The holding brake's moving disc needs a hub on the motor shaft. Take distances forward from the face of the rotor sleeve, which the hub is pushed against.

- Shaft: ground seat 47.04 diameter; a 6 mm wide key, 14 long, centred at 8, stands 2.5 above it.
- Disc: 86 outside, 64 bore. It hangs on a flat ring spring whose back lies at 6. Three M4 screws fix the spring on a 75 circle. Midway between them, three rivet heads, 7 across and 1.5 high, stand out of its back and move with the disc.
- Fixed brake body: its bore is 66 from 12 to 16.5, and narrows beyond.

The brake holds 22 N m in either direction without play; the shaft turns at up to 4,500 rpm. 3,000 a year.

The spring needs a flat face at 6, and the shaft fit needs more length than that. So the hub is a flange 86 across and 6 thick with a neck 60 across, 16 long overall. The neck passes through the disc's 64 bore with 2 mm to spare all round, and ends inside the brake body's 66 bore.

The bore is ground to 47.00, a press fit of 0.04 that removes play. It gives about 34 MPa, good for at least 150 N m at a friction of 0.1. The key is a safeguard, since this joint holds a load: alone it would see 22,000/23.5 = 940 N, or 47 MPa on its flank.

Three M4 threads go through the flange. Between them, three 8 mm holes let the rivet heads move freely.

C45 is turned from bar, and the keyway is broached right through.

The model, in CadQuery:

```python
"""Brake hub. z runs rearward from the neck's front end; the face against the rotor sleeve is at z = 16."""

import cadquery as cq

LEAD_IN = 0.5
HUB_KEY = (6, 6, 14)
KEY_TOP = 2.8
KEYWAY_PLAY = 0.04
HUB_SEAT_D = 47
BRAKE_D = 86
ARMATURE_PCD = 75
ARMATURE_THREAD = 4
ARMATURE_HEAD_ROOM = 8
HUB_D, HUB_L, HUB_FLANGE_T = 60, 16, 6


def chamfered_bore(d, z0, z1):
    return [(d / 2 + LEAD_IN, z1), (d / 2, z1 - LEAD_IN), (d / 2, z0 + LEAD_IN), (d / 2 + LEAD_IN, z0)]


HUB_OUTSIDE = [(HUB_D / 2 - LEAD_IN, 0), (HUB_D / 2, LEAD_IN), (HUB_D / 2, HUB_L - HUB_FLANGE_T), (BRAKE_D / 2 - LEAD_IN, HUB_L - HUB_FLANGE_T),
               (BRAKE_D / 2, HUB_L - HUB_FLANGE_T + LEAD_IN), (BRAKE_D / 2, HUB_L)]

keyway = cq.Workplane("XY").box(HUB_SEAT_D / 2 + KEY_TOP, HUB_KEY[0] + KEYWAY_PLAY, HUB_L, centered=(False, True, False))

hub = (
    cq.Workplane("XZ")
    .polyline([*HUB_OUTSIDE, *chamfered_bore(HUB_SEAT_D, 0, HUB_L)])
    .close()
    .revolve(360, (0, 0), (0, 1))
    .cut(keyway)
    .faces(">Z").workplane(origin=(0, 0, HUB_L))
    .polarArray(ARMATURE_PCD / 2, 60, 360, 3)
    .hole(ARMATURE_THREAD, HUB_FLANGE_T)
    .faces(">Z").workplane(origin=(0, 0, HUB_L))
    .polarArray(ARMATURE_PCD / 2, 0, 360, 3)
    .hole(ARMATURE_HEAD_ROOM, HUB_FLANGE_T)
)

result = hub
```
